Please design the part that holds the stepper that moves a plotter's bridge. One per machine, 20,000 a year.

Origin: the axis of the 8 mm cross shaft that the motor drives, with x = 0 at the motor's flange. The motor's body lies toward -x. The chassis wall is at y = 24; two M3 screws come through it at x = -10, z = ±10.

The motor is 42.3 mm square, with a 22 mm pilot and four M3 threads on a 31 mm square. Its axis is at y = -58.6, z = 0, and must shift 1 mm either way to tension an endless belt. The belt runs at x = 12.5 and pulls the motor toward the shaft; allow 50 N.

The shaft passes through without touching. A steel pan lies above at z = 24, and its lip hangs at x = 5.8. The base's floor ribs are at z = -29.

Motor face and chassis wall stand at right angles, so one bend does the job: a 2 mm galvanised plate with a 32 mm high flange. It is pierced, blanked and bent. The two M3 threads are cut in collars drawn from the flange, so no nuts have to be held behind it.

The plate is 43 mm high round the motor and stays clear of pan and floor. The pilot and the four screws sit in slots with 2 mm of play along y, which is the belt's adjustment. The shaft gets an 11 mm hole, 1.5 mm clear all round.

That hole is also the weakest place that the motor's flange does not back, since only 21 mm of the 32 mm height remains. The belt's 50 N acts 11.5 mm off the sheet's middle, which gives 575 N mm. On 21 x 2²/6 = 14 mm³ that is 41 MPa, well within mild steel.

The part in build123d (millimetres):

```python
"""Y motor bracket."""

import math
from build123d import *

CLEAR3 = 3.4
PLATE_T = 2
CHANNEL_T = 1.5
DRAWN_H = {(3, CHANNEL_T): 1.3, (3, PLATE_T): 1.4, (4, PLATE_T): 1.7}  # height of the collar round a thread in sheet
Y_RAIL_Y = (-208, 222)
Y_RAIL_Z = 42
BELT_PITCH = 2
PULLEY_TEETH = 20
Y_SHAFT_Y = 198
Y_WHEEL_TEETH = 60
Y_SHORT_BELT = 200
Y_SHAFT_D = 8
BRACKET_SCREW_OFF, BRACKET_SCREW_Z = 12, (Y_RAIL_Z - 10, Y_RAIL_Z + 10)
MOTOR_17 = dict(side=42.3, length=40, pitch=31, deep=4.5, shaft=24)  # NEMA 17
MOTOR_PILOT = 22
AXES = {"X": ((1, 0, 0), (0, 1, 0), (0, 0, 1)), "Y": ((0, 1, 0), (1, 0, 0), (0, 0, 1)), "Z": ((0, 0, 1), (1, 0, 0), (0, 1, 0))}
CUT = Mode.SUBTRACT


def spot(axis, at, u, v):
    """A point on a plane square to an axis. u, v are y, z across X; x, z across Y; x, y across Z."""
    n, a, b = map(Vector, AXES[axis])
    return n * at + a * u + b * v


def rect(u0, u1, v0, v1, r=0):
    return [(u0, v0, r), (u1, v0, r), (u1, v1, r), (u0, v1, r)]


def prism(axis, start, end, corners, draft=0):
    """An outline (u, v, corner radius) at start, extruded to end; with draft it narrows on the way."""
    plane = Plane(spot(axis, start, 0, 0), x_dir=AXES[axis][1], z_dir=Vector(AXES[axis][0]) * (end - start))
    points = [(plane.to_local_coords(spot(axis, start, *c[:2])), sum(c[2:])) for c in corners]
    if sum(p.cross(q).Z for (p, _), (q, _) in zip(points, points[1:] + points[:1])) < 0:
        points.reverse()
    face = Face(Wire.make_polygon([p for p, _ in points]))
    for point, r in points:
        if r:
            face = face.fillet_2d(r, [face.vertices().sort_by_distance(point)[0]])
    way = Vector(0, 0, abs(end - start))
    return plane * (Solid.extrude_taper(face, way, draft) if draft else Solid.extrude(face, way))


def pins(axis, start, end, d, spots, draft=0):
    """Round pins of diameter d at start; with draft they narrow toward end."""
    length, way = abs(end - start), Vector(AXES[axis][0]) * (end - start)
    planes = [Plane(spot(axis, start, *s), z_dir=way) for s in spots]
    if draft:
        return [Solid.make_cone(d / 2, d / 2 - length * math.tan(math.radians(draft)), length, p) for p in planes]
    return [Solid.make_cylinder(d / 2, length, p) for p in planes]


def pad(axis, start, end, *outlines, draft=0, mode=Mode.ADD):
    add([prism(axis, start, end, o, draft) for o in outlines], mode=mode)


def boss(axis, start, end, d, spots, draft=0):
    add(pins(axis, start, end, d, spots, draft))


def bore(axis, start, end, d, spots, draft=0):
    add(pins(axis, start, end, d, spots, draft), mode=CUT)


def drawn_threads(axis, face, way, d, t, spots):
    """Threads in collars that are drawn out of one face of a sheet of thickness t."""
    top = face + way * DRAWN_H[d, t]
    boss(axis, face, top, d + t, spots)
    bore(axis, face - way * t, top, d, spots)


def slots(axis, start, end, width, play, spots):
    """Slots with round ends; play is (along u, along v)."""
    normal, u, v = map(Vector, AXES[axis])
    for s in spots:
        with BuildSketch(Plane(spot(axis, start, *s), x_dir=u * play[0] + v * play[1], z_dir=normal)) as slot:
            SlotCenterToCenter(max(play), width)
        extrude(slot.sketch, amount=end - start, dir=normal, mode=CUT)


def bend(axis, start, end, centre, quadrant, t):
    """A right-angled bend in sheet of thickness t, about a line along the axis."""
    ring = pins(axis, start, end, 4 * t, [centre])[0] - pins(axis, start, end, 2 * t, [centre])[0]
    add(ring & prism(axis, start, end, rect(centre[0], centre[0] + 3 * t * quadrant[0], centre[1], centre[1] + 3 * t * quadrant[1])))


def belt_centres(length, teeth_1, teeth_2):
    """The distance between two pulleys for an endless belt of that length."""
    free, step = length - (teeth_1 + teeth_2) * BELT_PITCH / 2, (teeth_2 - teeth_1) * BELT_PITCH / (2 * math.pi)
    return (free + math.sqrt(free**2 - 8 * step**2)) / 4


def square(u, v, pitch):
    return [(u + a * pitch / 2, v + b * pitch / 2) for a in (-1, 1) for b in (-1, 1)]


Y_MOTOR_Y = Y_SHAFT_Y - belt_centres(Y_SHORT_BELT, PULLEY_TEETH, Y_WHEEL_TEETH)

t, y, m = PLATE_T, Y_RAIL_Y[1] - Y_SHAFT_Y, Y_MOTOR_Y - Y_SHAFT_Y
with BuildPart() as bracket:
    pad("X", 0, t, [(y - 2 * t, -16), (0, -16), (-25, -21.5), (m - 24, -21.5, 3), (m - 24, 21.5, 3), (-25, 21.5), (0, 16), (y - 2 * t, 16)])
    bend("Z", -16, 16, (-t, y - 2 * t), (1, 1), t)
    pad("Y", y - t, y, [(-t, -16), (-16, -16, 2), (-16, 16, 2), (-t, 16)])
    bore("X", 0, t, Y_SHAFT_D + 3, [(0, 0)])
    slots("X", 0, t, MOTOR_PILOT + 0.3, (2, 0), [(m, 0)])  # the motor slides to tighten its belt
    slots("X", 0, t, CLEAR3, (2, 0), square(m, 0, MOTOR_17["pitch"]))
    drawn_threads("Y", y - t, -1, 3, t, [(t - BRACKET_SCREW_OFF, z - Y_RAIL_Z) for z in BRACKET_SCREW_Z])

result = bracket.part
```
